This is the backbone of the upper truck of a solar panel cleaning robot, and 100 are needed a year. Measured along it from its middle, it carries two cross rails at ±600 mm (M8 bolts 62 mm apart), M6 buffers at ±556, driven wheel axles at ±760, guide roller studs under it at ±860 (M8), free wheel axles at ±960 and 4 mm higher, and downward sensors at ±1060 and ±1255 (M6 bolts 30 mm apart). A battery stands on top, on M6 bolts at 173 and 477 mm. A control box hangs on M6 bolts at -271 and -499 mm, in pairs 26 mm apart in height. With 4.8 mm rivets it holds a flag for an end sensor on its downhill face, at -590 and -604 mm, and a slanted brush strip underneath, at 600 mm (10.4 mm downhill of the centreline) and 612 mm (10.4 mm uphill). A charging lead enters its top through a 10 mm grommet hole at 55 mm, 10 mm uphill of the centreline, and runs inside to contacts in the end at +1320 mm. Axles are 12 mm, in flange bearings 38 mm high with bolts 48 mm apart. Each rail weighs on it with 90 N, the box 40 N, the battery 35 N, and each guide roller pushes uphill with 170 N. It works in dew.

Nearly everything here bolts to a flat face, so I use stock box tube: 38.1 x 50.8 mm with a 1.5 mm wall, in 6063-T6. The 50.8 mm side takes a 38 mm bearing flange even 4 mm off centre. The outermost sensors at 1255 mm set the length of 2640 mm.

Weights bend it with 30 N m, and the rollers sideways with 170 x 0.26 = 44 N m. Over 3.8 and 3.2 cm³ that is 22 MPa, under 30 with the holes. Local crushing is what matters. So at each bolt one wall is opened for a sleeve that stands on the opposite wall, 11.3 mm for M6 and 12.9 mm for M8.

The tube is sawn, drilled in a jig and powder coated with its holes plugged. Water will get in, so three 6 mm drains lie 14 mm off centre in the floor, on the downhill side.

The model, in CadQuery:

```python
"""Long beam."""

import math
import cadquery as cq

PLATE = 4.76
CLEAR = {3: 3.4, 4: 4.5, 5: 5.5, 6: 6.6, 8: 9}  # ISO 273 medium
RIVET_HOLE = 4.9  # ISO 15983 blind rivets 4.8
UNIT_PITCH = 48
SHAFT_HOLE = 16  # where an axle crosses a tube or plate
SLEEVE_HOLE = {4: 6.5, 6: 11.3, 8: 12.9}
IDLER_LIFT = 4  # the bridging wheels run this far over the glass, so that the driven ones keep the load
BEAM_W, BEAM_H, BEAM_WALL, TUBE_R = 38.1, 50.8, 1.5, 1.2
LONG_L = 2640
DRIVE_Y, SIDE_Y, IDLER_Y, SENSOR_Y = 760, 860, 960, (1060, 1255)
SENSOR_PITCH = 30
DRAIN_D, DRAIN_X, DRAIN_END = 6, 14, 25  # in the downhill corner of a beam's floor, at its middle and its ends
STRIP_Y = 606
STRIP_SLANT = 30
STRIP_RIVETS = 24
FLAG_Y = 574
FLAG_RIVETS = (16, 30)
DOCK_LEAD_X, DOCK_LEAD_Y = 10, 55  # where the charging lead enters the beam's top
RAIL_Y = 600
SADDLE_PITCH = 62
FRAME_Y = 554
GROMMET_D = 10
CASE_Y = 325
CASE_PITCH = 304
BOX_Y = -385
POST_Y = 114
POST_PITCH = 26


def both(*values):
    return [s * v for v in values for s in (-1, 1)]


def either_side(pitch, *stations):
    return [y + o for y in stations for o in both(pitch / 2)]


BUFFER_Y = FRAME_Y + PLATE / 2
SIDE, FLOOR, TOP = ("YZ", -BEAM_W / 2), ("XY", -BEAM_H / 2), ("XY", BEAM_H / 2)

# Bolts through the tube: the face from which their sleeves go in, their size, and their places on it
LONG_BOLTS = [
    (SIDE, 6, [(y, 0) for y in either_side(UNIT_PITCH, *both(DRIVE_Y)) + both(BUFFER_Y)]
     + [(y, IDLER_LIFT) for y in either_side(UNIT_PITCH, *both(IDLER_Y))]
     + [(y, z) for z in both(POST_PITCH / 2) for y in either_side(2 * POST_Y, BOX_Y)]),
    (FLOOR, 8, [(0, y) for y in either_side(SADDLE_PITCH, *both(RAIL_Y)) + both(SIDE_Y)]),
    (FLOOR, 6, [(0, y) for y in either_side(SENSOR_PITCH, *both(*SENSOR_Y))]),
    (TOP, 6, [(0, y) for y in either_side(CASE_PITCH, CASE_Y)]),
]
FLAG_HOLES = [(-FLAG_Y - y, 0) for y in FLAG_RIVETS]
SLANT = math.radians(STRIP_SLANT)
STRIP_HOLES = [(r * math.cos(SLANT), STRIP_Y + r * math.sin(SLANT)) for r in both(STRIP_RIVETS / 2)]
LONG_HOLES = [
    (SIDE, RIVET_HOLE, FLAG_HOLES),
    (FLOOR, RIVET_HOLE, STRIP_HOLES),
    (TOP, GROMMET_D, [(DOCK_LEAD_X, DOCK_LEAD_Y)]),
    (FLOOR, DRAIN_D, [(-DRAIN_X, y) for y in (0, *both(LONG_L / 2 - DRAIN_END))]),
]
SHAFTS = [(y, 0) for y in both(DRIVE_Y)] + [(y, IDLER_LIFT) for y in both(IDLER_Y)]


def drills(face, d, depth, points):
    """Cylinders that go into the tube from one of its faces."""
    plane, offset = face
    return (
        cq.Workplane(plane)
        .workplane(offset=offset)
        .pushPoints(points)
        .circle(d / 2)
        .extrude(depth if offset < 0 else -depth)
    )


def make_long_beam():
    """A box tube along y; at each bolt one wall is opened for a crush sleeve."""
    tube = (
        cq.Workplane("XY")
        .box(BEAM_W, LONG_L, BEAM_H)
        .edges("|Y")
        .fillet(TUBE_R)
        .cut(cq.Workplane("XY").box(BEAM_W - 2 * BEAM_WALL, LONG_L, BEAM_H - 2 * BEAM_WALL))
        .cut(drills(SIDE, SHAFT_HOLE, BEAM_W, SHAFTS))
    )
    for face, size, points in LONG_BOLTS:
        tube = tube.cut(drills(face, CLEAR[size], 2 * abs(face[1]), points))
        tube = tube.cut(drills(face, SLEEVE_HOLE[size], 2 * BEAM_WALL, points))
    for face, d, points in LONG_HOLES:
        tube = tube.cut(drills(face, d, 2 * BEAM_WALL, points))
    return tube


result = make_long_beam()
```
